This is the front half of the round cover at the foot of a hotel robot. Datum: floor, at the robot's centre; x across, y ahead.

- Chassis: underside at 100, M4 threads at (±35, 235) and (±196, 128), edge radius 244, notched back to y = 136 from x = ±181 outward.
- Shoulder cover above: starts at 240.5, inside radius 250, to be kept in line.
- Rear half: meets at y = 0.
- Four ultrasonic sensors looking ahead, 16 mm in rubber sleeves, at x ±80 and ±165, height 185.
- Depth camera: face 90 x 25 at height 165.
- Hand lever, 10 thick at height 124, swings out through the cover; fingers must reach it.
- Bonded on: bumper edge from 60 to 84, with a lead at its middle; trim 11 x 2 at height 45.
- Room: radius 260, nothing below 20.

Shoes and trolleys knock it. Once the shoulder cover is off, it must come away without dismantling anything else. 1,000 a year.

A thin half ring with many openings, 1,000 times a year, is an injection moulding. ABS takes knocks and looks finished from the tool; the wall is 3 mm. Outside radius is 255 mm and the foot stands 26 mm up.

I draw it forward, so everything follows that direction. The sensor tubes do, and their bores narrow outward by 0.6 degrees, so that each rubber sleeve wedges in from behind. The four lugs under the chassis have slots open toward the robot's middle. They need no side cores, and with the shoulder off, the skirt slides free of its loosened screws. Pushed inward, the slots' ends meet the screws after 1 mm.

The camera's window is 96 x 34 mm. The lever's is 96 x 24 mm, wide enough for fingers. A groove 2 mm deep takes the trim, and a 6 mm hole the bumper's lead. On top, a stepped-in rim of radius 249.5 mm enters the shoulder with 0.5 mm to spare.

CAD program (build123d, mm):

```python
"""Front skirt."""

import functools
import math
from build123d import *

CUT, KEEP = Mode.SUBTRACT, Mode.INTERSECT
SIDES = (-1, 1)  # left, right
UP = (0, 0, 1)
WALL = 3
DRAFT = 1
SEAM = 0.5
CLEAR = {3: 3.4, 3.5: 3.9, 4: 4.5, 6: 6.6}  # clearance holes, ISO 273 medium


def mirrored(*points):
    """Each point on the left and on the right."""
    return [(side * x, y) for x, y in points for side in SIDES]


CHASSIS_Z = 100
BASE_R, SKIRT_Z, SKIRT_TOP, SKIRT_TOP_R = 255, 26, 240, 253
BAND_Z, BAND_H, BAND_DEPTH = 39, 12, 2
SONAR_D = 16
SONAR_GRIP = 14
FRONT_SONARS = mirrored((80, 185), (165, 185))  # x, z
SKIRT_SCREWS, LUG_W, LUG_T, LUG_DRAFT = mirrored((35, 235), (196, 128)), 20, 3, 0.6
DEPTH_WINDOW, DEPTH_Z = (96, 34), 164
FREEWHEEL_WINDOW, FREEWHEEL_Z = (96, 24), 124  # to the lever that frees the wheels
BUMPER_Z = 60
BUMPER_H = 24


def block(x0, x1, y0, y1, z0, z1, mode=Mode.ADD):
    with Locations(((x0 + x1) / 2, (y0 + y1) / 2, (z0 + z1) / 2)):
        Box(abs(x1 - x0), abs(y1 - y0), abs(z1 - z0), mode=mode)


def peg(d, start, end, draft=0, mode=Mode.ADD):
    """A round boss or hole, d across at its start, narrowing by the draft."""
    way, foot = Vector(end) - Vector(start), (Align.CENTER, Align.CENTER, Align.MIN)
    with Locations(Plane(start, z_dir=way)):
        if draft:
            Cone(d / 2, d / 2 - way.length * math.tan(math.radians(draft)), way.length, align=foot, mode=mode)
        else:
            Cylinder(d / 2, way.length, align=foot, mode=mode)


def across_y(y):
    """Sketch plane with coordinates x, z; it faces -y."""
    return Plane.XZ.offset(-y)


def outline(plane, points):
    with BuildSketch(plane) as sketch:
        with BuildLine():
            Polyline(*points, close=True)
        make_face()
    return sketch.sketch


def pad(plane, width, height, radius, *centres):
    """Rounded rectangles; a radius of half the smaller side gives slots."""
    with BuildSketch(plane) as sketch:
        with Locations(*(centres or [(0, 0)])):
            if 2 * radius >= min(width, height):
                SlotOverall(max(width, height), min(width, height), rotation=90 * (height > width))
            else:
                RectangleRounded(width, height, radius)
    return sketch.sketch


def push(sketch, way, draft=0, mode=Mode.ADD):
    """Extrudes a sketch along a vector, narrowing by the draft."""
    way = Vector(way)
    faces = [face if face.normal_at().dot(way) > 0 else -face for face in sketch.faces()]
    extrude(faces, way.length, dir=way.normalized(), taper=draft, mode=mode)


def turned(profile, arc=360, mode=Mode.ADD):
    """Revolves radius, z points about z; an arc lies evenly about +y."""
    start = math.radians(90 - arc / 2)
    plane = Plane((0, 0, 0), x_dir=(math.cos(start), math.sin(start), 0), z_dir=(math.sin(start), -math.cos(start), 0))
    revolve(outline(plane, profile).faces(), Axis.Z, arc, mode=mode)


def slope(degrees):
    return math.tan(math.radians(degrees))


def tongue(spot, way, reach):
    """It comes from a wall, against way, and ends 8 past the spot; it has its named thickness where the plate ends."""
    spot, way, grow = Vector(spot), Vector(way), 2 * (reach - 5) * slope(LUG_DRAFT)
    push(pad(Plane(spot + way * reach, x_dir=way.cross(Vector(UP)), z_dir=way), LUG_W + grow, LUG_T + grow, 1), way * -(reach + 8), LUG_DRAFT)


def lug(screw, way, reach):
    """A tongue that is slotted for its screw."""
    screw, way = Vector(screw), Vector(way)
    tongue(screw, way, reach)
    push(pad(Plane(screw - way * 7 + Vector(0, 0, LUG_T), x_dir=way.cross(Vector(UP))), CLEAR[4], 20, 3), (0, 0, -2 * LUG_T), mode=CUT)


def skirt_radius(z):
    return BASE_R - (BASE_R - SKIRT_TOP_R) * (z - BAND_Z - BAND_H) / (SKIRT_TOP - BAND_Z - BAND_H)


def sonar_face(x, z):
    return math.sqrt(skirt_radius(z) ** 2 - (abs(x) + SONAR_D / 2) ** 2)


@functools.cache
def skirt_body(inset):
    """The skirt's skin as a solid: bevelled foot, groove for the trim, and a spigot that enters the shoulder."""
    lead, step, top = inset * 0.8, SKIRT_TOP_R - WALL - SEAM, SKIRT_TOP + 5
    low, high, past = BAND_Z - lead, BAND_Z + BAND_H + lead, 60 * bool(inset)
    skin = [(BASE_R - 3, SKIRT_Z - past), (BASE_R - 3, SKIRT_Z), (BASE_R - 0.5, SKIRT_Z + 5), (BASE_R, low - 0.4 - inset / 2), (BASE_R - BAND_DEPTH, low),
            (BASE_R - BAND_DEPTH, high), (BASE_R, high + 0.4 + inset / 2), (SKIRT_TOP_R, SKIRT_TOP - 1.6 * inset), (step, SKIRT_TOP - 0.6 * inset), (step, top + past)]
    with BuildPart() as body:
        turned([(0, SKIRT_Z - past), *[(r - inset, z) for r, z in skin[not inset:]], (0, top + past)])
    return body.part


def sonar_bores(way, sonars):
    """They narrow outward, so that each sensor's rubber sleeve wedges in."""
    with BuildPart() as bores:
        for x, z in sonars:
            peg(SONAR_D + 0.1, (x, way * (sonar_face(x, z) - SONAR_GRIP - 1), z), (x, way * 300, z), 0.6)
    return bores.part


def sonar_tubes(way, sonars):
    for x, z in sonars:
        face = sonar_face(x, z)
        peg(SONAR_D + 5.5, (x, way * (face + 20), z), (x, way * (face - SONAR_GRIP), z), DRAFT)


def skirt_half(way, sonars=()):
    """What both skirts share; way is 1 in front and -1 behind."""
    with BuildPart() as inside:
        for x, y in SKIRT_SCREWS:  # lugs under the chassis plate
            lug((x, way * y, CHASSIS_Z - LUG_T / 2), (0, way, 0), BASE_R - y)
        sonar_tubes(way, sonars)
        add(skirt_body(WALL / 2), mode=KEEP)
    with BuildPart() as skirt:
        add(skirt_body(0))
        add(skirt_body(WALL), mode=CUT)
        block(-300, 300, way * SEAM / 2, -way * 300, 0, 300, CUT)
        add(inside.part)
        if sonars:
            add(sonar_bores(way, sonars), mode=CUT)
    return skirt.part


with BuildPart() as skirt:
    add(skirt_half(1, FRONT_SONARS))
    for window, z in ((DEPTH_WINDOW, DEPTH_Z), (FREEWHEEL_WINDOW, FREEWHEEL_Z)):
        push(pad(across_y(235), *window, 8, (0, z)), (0, 30, 0), mode=CUT)
    peg(6, (0, 240, BUMPER_Z + BUMPER_H / 2), (0, 260, BUMPER_Z + BUMPER_H / 2), mode=CUT)  # bumper's lead

result = skirt.part
```
